The drive pedal of a ride-on floor scrubber swings beside a chassis rail. This part carries its pivot off the rail.

- Rail: steel box section with a 3 mm wall and an outer face 50 mm high, of which the middle 40 mm is flat between corners of 5 mm radius. The pivot axis is square to that face, 20 mm below its top edge.
- Pivot: shoulder screw ISO 7379, 10 mm shoulder, M8 thread 13 mm long. The shoulder must seat 20 mm from the rail's face.
- The flange of the pedal's bush, 18 mm across, runs against the same end.
- The pedal's middle plane lies 25 mm from the rail. Worst load: 500 N down, up to 28 mm to one side of that plane.
- Splashed with water and detergent; painted with the chassis.
- 400 a year.

The job is a stiff stand-off with a thread in it, so I make it a plain round boss in S355, turned from bar, tapped M8 right through and parted off. It is welded to the rail: a 3 mm wall is too thin for an M8 thread, and the inside of a closed box is out of reach for a nut.

The length is 20 mm, which puts the shoulder where the pedal needs it. The outside is 24 mm. With a 1 mm chamfer the free end keeps a face 22 mm across, enough for the 18 mm bush flange. The foot stays square for the weld.

At worst 500 N acts 25 mm from the rail and 28 mm to the side, together 26.5 N m. A section of 24 mm bored 8 mm has 1,340 mm³, so the stress is 20 MPa. The thread and the face of the free end must be masked when the chassis is painted: paint under the screw's shoulder would creep and let the screw work loose, and the bush flange would rub it off. The bare face is greased when the pedal goes on.

CAD program (CadQuery, mm):

```python
"""Pedal boss. z runs level along the pivot axis, from the rail's face at z = 0 out to the pedal; RAIL_X, CHEEK_X and PEDAL_X are measured across the machine from its middle."""

import cadquery as cq

LUG = 8
RAIL_X = 170
RAIL_W = 40
CHEEK_X = RAIL_X + RAIL_W / 2
PEDAL_X = -215

length = -PEDAL_X - CHEEK_X - LUG / 2 - 1
boss = (
    cq.Workplane("XY")
    .circle(12)
    .extrude(length)
    .faces(">Z")
    .chamfer(1)
    .faces(">Z")
    .workplane()
    .hole(8)
)

result = boss
```
